Background: the cable chain of a robot track ends above the floor beside the moving carriage. It has to hang from something that reaches out from a post.

Positions are from the post's middle, outward:
- the post's top is 60 x 15, the 60 lying along the track. It has two M6 threads 18 either side of the middle;
- the chain is 200 wide with its middle at 325. Its end plate is screwed up from below by two M6 screws, 60 either side of that;
- a cable clamp hangs at 295 on two M4 screws 20 apart, and a cable clip at 130 on one, which stands 10 off the post's middle along the track;
- chain and cables weigh 70 N;
- the chain's bend has little height to spare, so the end may droop by 3 mm at most from this part's own bending.

The screws from below must not need nuts. Sixty a year.

A plain flat bar does this. It is 60 wide, like the post, and 432.5 long, so that it ends level with the chain's outer side.

The droop sets the thickness. With 70 N at 317 from the post's face, a 10 mm aluminium bar sinks 70 x 317³ / (3 x 69,000 x 5,000) = 2.2 mm under the chain's middle. At 8 mm it would be 4.2, too much for the chain's bend. But the bar's end lies 100 further out. At 10 mm the bar's tilt takes it down by another 100 x 70 x 317² / (2 x 69,000 x 5,000) = 1.0 mm, and the bar's own 7 N by 0.2. So the end of a 10 mm bar would droop about 3.4 mm, 0.4 more than allowed. The bar is therefore 12 thick. That makes it 12³ / 10³ = 1.73 times as stiff, and with 0.1 from its own weight, now 8 N, its end droops 3.2 / 1.73 + 0.1 = 2.0 mm. The stress is no concern: 24.5 N m on the section through the two post holes gives about 22 MPa, and 6061-T6 yields at 240.

Twelve millimetres also gives the chain's M6 screws enough thread in the bar itself, so no nuts are needed. The clamp and the clip get M4 threads in the same way, and the post's screws pass through 6.6 holes. Every hole runs straight through, so the bar is sawn to length, drilled and tapped.

CAD program (CadQuery, mm):

```python
"""Chain arm."""

import cadquery as cq

CLEAR = {3: 3.4, 4: 4.5, 5: 5.5, 6: 6.6, 8: 9.0, 10: 11.0, 16: 17.5, 20: 22.0}  # ISO 273, medium
POST_X = -630
POST_W = 60
POST_T = 15
POST_TOP_HOLES = (-18, 18)
ARM_T = 12  # keeps the droop of its outer end under 3
CHAIN_X = -955
CHAIN_W = 200
CHAIN_END_HOLES = (-60, 60)  # M6
ARM_L = POST_X + POST_T / 2 - CHAIN_X + CHAIN_W / 2
CABLE_X = CHAIN_X + 30
CLIP_REACH = 10
ARM_CLIP_X = -760
GRIP_HOLES = (-10, 10)
ARM_POST_HOLES = [(0, y) for y in POST_TOP_HOLES]
ARM_CHAIN_HOLES = [(CHAIN_X - POST_X + x, 0) for x in CHAIN_END_HOLES]
ARM_SMALL_TAPS = [(ARM_CLIP_X - POST_X, CLIP_REACH)] + [(CABLE_X - POST_X + x, 0) for x in GRIP_HOLES]  # M4

arm = (
    cq.Workplane("XY")
    .box(ARM_L, POST_W, ARM_T, centered=(False, True, False))
    .translate((POST_T / 2 - ARM_L, 0, 0))
    .faces(">Z")
    .workplane(origin=(0, 0, 0))
    .pushPoints(ARM_POST_HOLES)
    .hole(CLEAR[6])
    .pushPoints(ARM_CHAIN_HOLES)
    .hole(6)
    .pushPoints(ARM_SMALL_TAPS)
    .hole(4)
)

result = arm
```
